A screw jack on a beam holds 25 kN, pull or push, below it, and its housing, 1,000 a year for dusty indoor use, takes four M12 bolts 45 mm either side of the lifting axis across the beam, and 48 and 92 mm from it along the beam. Measured up from the beam, a worm wheel 67 mm across lies at 45 mm between thrust bearings 60 mm across, whose outer faces are at 18 and 72 mm; its lower 38 mm journal reaches down to 10 mm, a guide bush presses 9 mm into the same bore from below, and an M80x2 cap sets the bearings from above. The worm crosses at 45 mm height, 45 mm from the axis towards the farther bolts, in bearings 42 mm across with 2 kN of thrust, and an end cover at one end and the motor's bell at the other fit 50.5 mm either side, each on three M6 screws, on a 53 mm circle. An M8x1 grease nipple sits midway between them, facing 45° upwards and away from the wheel.

Two crossing axes must stay 45 mm apart under 25 kN, so base, pot and worm barrel are one sand casting. A weldment would need its pieces jigged and then the same machining. One cross-shaped core forms both rooms, and the mould parts through the 9 mm ribs.

A push lifts the base. The nearer bolts take 25,000 x 92 / 140 / 2 = 8.2 kN each, 16 mm from the pot wall. Draft leaves the 12.5 mm base 11.8 mm thick there, so a 50 mm strip sees 8,200 x 16 / (50 x 11.8² / 6) = about 110 MPa. Ductile iron bends under a shock where grey iron would crack.

The 42 mm barrel bore runs straight through, so both worm seats are bored in one pass. The lower thrust washer floats in a 60.4 mm recess, which leaves the side force to the 38 mm bore. A 4 mm relief below the cap thread lets the threading tool run out.

CAD program (build123d, mm):

```python
"""Housing."""

from functools import cache
from math import cos, radians, sin, tan
from build123d import *

UP = (Align.CENTER, Align.CENTER, Align.MIN)
DOWN = (Align.CENTER, Align.CENTER, Align.MAX)
DRAFT, STOCK, FILLET, PRINT = 1.2, 2.5, 3, 10   # sand castings
EDGE = 0.5                                  # broken edges
PITCH = {4: 0.7, 5: 0.8, 6: 1, 8: 1.25}     # ISO 261 coarse
CENTRES, WORM_Z = 45, 45
THRUST = (40, 60, 13)                       # ISO 104, 51108
FREE_BEARING = (20, 42, 15)                 # ISO 355, 32004
BARREL_BORE = FREE_BEARING[1]
RECESS_D = THRUST[1] + 0.4                  # the thrust washers float, and the wheel's journals take the side force
COLLAR_Z = 14
JOURNAL_D = 38
THRUST_Z = COLLAR_Z + THRUST[2]
RECESS = 5
BASE_W, BASE_FRONT, BASE_BACK, BASE_T, BASE_R = 122, 107, 63, 12.5, 12
FOOT_D, FOOT_X, FOOT_Y = 14, 45, (-92, 48)  # M12; a socket passes barrel, bell and pot
POT_D, POT_H = 100, 86
BARREL_D, BARREL_L, WEB_W, END_FACE_Z = 66.5, 101, 44, 12
RIB_T, BOSS_D, BOSS_R, BOSS_TILT = 9, 20, 36, 45
FRONT_RIB = [(2 - BASE_FRONT, 6), (-60, 6), (-60, 64), (-75, 64)]
REAR_RIB = [(BASE_BACK - 3, 6), (42, 70), (42, 6)]
ROOM_D, FLOOR_Z = 74, WORM_Z - THRUST_Z + RECESS
CAP_THREAD = 80
THREAD_Z = 67
RELIEF_W = 4
END_BOLT, END_CIRCLE, END_BOLTS, END_TAP, END_DRILL = 6, 53, 3, 12, 15
NIPPLE_D, NIPPLE_PITCH, NIPPLE_TAP = 8, 1, 9                                 # DIN 71412, M8x1
WORM_AXIS = Plane((0, -CENTRES, WORM_Z), x_dir=(0, 1, 0), z_dir=(1, 0, 0))
NIPPLE_FACE = Plane(WORM_AXIS.origin, x_dir=(1, 0, 0), z_dir=(0, -cos(radians(BOSS_TILT)), sin(radians(BOSS_TILT)))).offset(BOSS_R)


def end_bolts():
    return PolarLocations(END_CIRCLE / 2, END_BOLTS, start_angle=90)


def drilled(d, depth):
    """A blind hole with the drill's point, from z = 0 down."""
    with BuildPart() as hole:
        with BuildSketch(Plane.XZ):
            Polygon((0, 0), (0, -depth - d / 2 * tan(radians(20))), (d / 2, -depth), (d / 2, 0), align=None)
        revolve(axis=Axis.Z)
    return hole.part


def tapped(d, tap, drill, fine_pitch=None):
    """A blind tapped hole, from z = 0 down."""
    with BuildPart() as hole:
        Cylinder(d / 2, tap, align=DOWN)
        add(drilled(d - (fine_pitch or PITCH[d]), drill))
    return hole.part


def corners(part):
    """The inside corners that the last feature made, off the parting and above the sole."""
    return [e for e in part.edges(Select.NEW) if e.center().X > 0.5 and e.center().Z > 1]


@cache
def housing_casting():
    """The housing's outside with its stock: one half, drafted from the parting through the ribs, and its mirror image."""
    slope = tan(radians(DRAFT))
    with BuildPart() as base:
        with BuildSketch(Plane.YZ):
            with Locations((-BASE_FRONT, -STOCK - 1)):
                Rectangle(BASE_FRONT + BASE_BACK, BASE_T + STOCK + 1, align=Align.MIN)
        extrude(amount=BASE_W / 2, taper=DRAFT)
        fillet(base.edges().group_by(Axis.X)[-1].sort_by(SortBy.LENGTH)[:2], BASE_R)
        fillet(base.faces().sort_by(Axis.Z)[-1].edges().filter_by(lambda e: e.center().X > 1), 2)
    with BuildPart() as ribs:
        with BuildSketch(Plane.YZ):
            Polygon(*FRONT_RIB, align=None)
            Polygon(*REAR_RIB, align=None)
        extrude(amount=RIB_T / 2, taper=DRAFT)
        fillet([side.edges().sort_by(SortBy.LENGTH)[-1] for side in ribs.faces().group_by(Axis.X)[-1]], FILLET)
    with BuildPart() as boss:
        with Locations(NIPPLE_FACE):
            Cylinder(BOSS_D / 2, BOSS_D / 2, arc_size=180, rotation=(0, 0, -90), align=(Align.CENTER, Align.MIN, Align.MAX))
        split(bisect_by=Plane(NIPPLE_FACE.origin, z_dir=NIPPLE_FACE.z_dir + (slope, 0, 0)), keep=Keep.BOTTOM)
    with BuildPart() as casting:
        with BuildSketch(Plane.YZ) as barrel:
            with Locations((-CENTRES, WORM_Z)):
                Circle(BARREL_D / 2)
            with Locations((-CENTRES, BASE_T)):
                Rectangle(WEB_W, 20)
            fillet(barrel.vertices().group_by(Axis.Y)[1], FILLET)
        extrude(amount=BASE_W / 2, taper=DRAFT)
        Cylinder(POT_D / 2, POT_H + 2 * STOCK, arc_size=180, rotation=(0, 0, -90), align=(Align.CENTER, Align.MIN, Align.MIN))
        fillet([e for e in corners(casting) if e.center().Z > FILLET], FILLET)
        split(bisect_by=Plane.YZ.offset(BARREL_L / 2 + STOCK), keep=Keep.BOTTOM)
        split(bisect_by=Plane((POT_D / 4, 0, POT_H + STOCK), z_dir=(slope, 0, 1)), keep=Keep.BOTTOM)
        for feature, radius in ((base, 2.5), (boss, 2.5), (ribs, 2)):
            add(feature.part)
            fillet(corners(casting), radius)
        mirror(about=Plane.YZ)
    return casting.part


@cache
def housing_core():
    """The cored room of pot and barrel."""
    with BuildPart() as core:
        with BuildSketch(Plane.XZ) as pot:
            bore, recess = JOURNAL_D / 2 - STOCK, THRUST[1] / 2 - STOCK
            Polygon((0, -STOCK - PRINT), (bore, -STOCK - PRINT), (bore, FLOOR_Z - RECESS + STOCK), (recess, FLOOR_Z - RECESS + STOCK), (recess, FLOOR_Z),
                    (ROOM_D / 2, FLOOR_Z), (ROOM_D / 2, POT_H + STOCK + PRINT), (0, POT_H + STOCK + PRINT), align=None)
            fillet(pot.vertices().group_by(Axis.X)[-1].sort_by(Axis.Y)[0], FILLET)
        revolve(axis=Axis.Z)
        with Locations(WORM_AXIS):
            Cylinder(BARREL_BORE / 2 - STOCK, BARREL_L + 2 * STOCK + 2 * PRINT)
    return core.part


def barrel_ends():
    """The two end faces of the barrel, z outward and y up."""
    return [Plane((way * BARREL_L / 2, -CENTRES, WORM_Z), x_dir=(0, way, 0), z_dir=(way, 0, 0)) for way in (1, -1)]


with BuildPart() as housing:
    add(housing_casting())
    add(housing_core(), mode=Mode.SUBTRACT)
    split(bisect_by=Plane.XY)
    split(bisect_by=Plane.XY.offset(POT_H), keep=Keep.BOTTOM)
    with BuildSketch(Plane.XZ):         # bush and hub bore, bearing recess, cap thread with its relief
        Polygon((0, 0), (JOURNAL_D / 2 + EDGE, 0), (JOURNAL_D / 2, EDGE), (JOURNAL_D / 2, FLOOR_Z - RECESS), (RECESS_D / 2, FLOOR_Z - RECESS),
                (RECESS_D / 2, THREAD_Z - RELIEF_W), (CAP_THREAD / 2 + EDGE, THREAD_Z - RELIEF_W), (CAP_THREAD / 2 + EDGE, THREAD_Z),
                (CAP_THREAD / 2, THREAD_Z), (CAP_THREAD / 2, POT_H), (0, POT_H), align=None)
    revolve(axis=Axis.Z, mode=Mode.SUBTRACT)
    with Locations(WORM_AXIS):
        Cylinder(BARREL_BORE / 2, BASE_W, mode=Mode.SUBTRACT)
    with Locations(*barrel_ends()):
        with Locations((0, END_FACE_Z - WORM_Z)):
            Box(2 * BASE_W, POT_H, BASE_R, align=(Align.CENTER, Align.MIN, Align.MIN), mode=Mode.SUBTRACT)
        Cone(BARREL_BORE / 2 - EDGE, BARREL_BORE / 2 + EDGE, 2 * EDGE, align=DOWN, mode=Mode.SUBTRACT)
        with end_bolts():
            add(tapped(END_BOLT, END_TAP, END_DRILL), mode=Mode.SUBTRACT)
    with Locations(*[(way * FOOT_X, y) for way in (1, -1) for y in FOOT_Y]):
        Cylinder(FOOT_D / 2, BASE_T + FILLET, align=UP, mode=Mode.SUBTRACT)
    with Locations(NIPPLE_FACE):
        add(tapped(NIPPLE_D, NIPPLE_TAP, BOSS_R / 2, NIPPLE_PITCH), mode=Mode.SUBTRACT)

result = housing.part
```
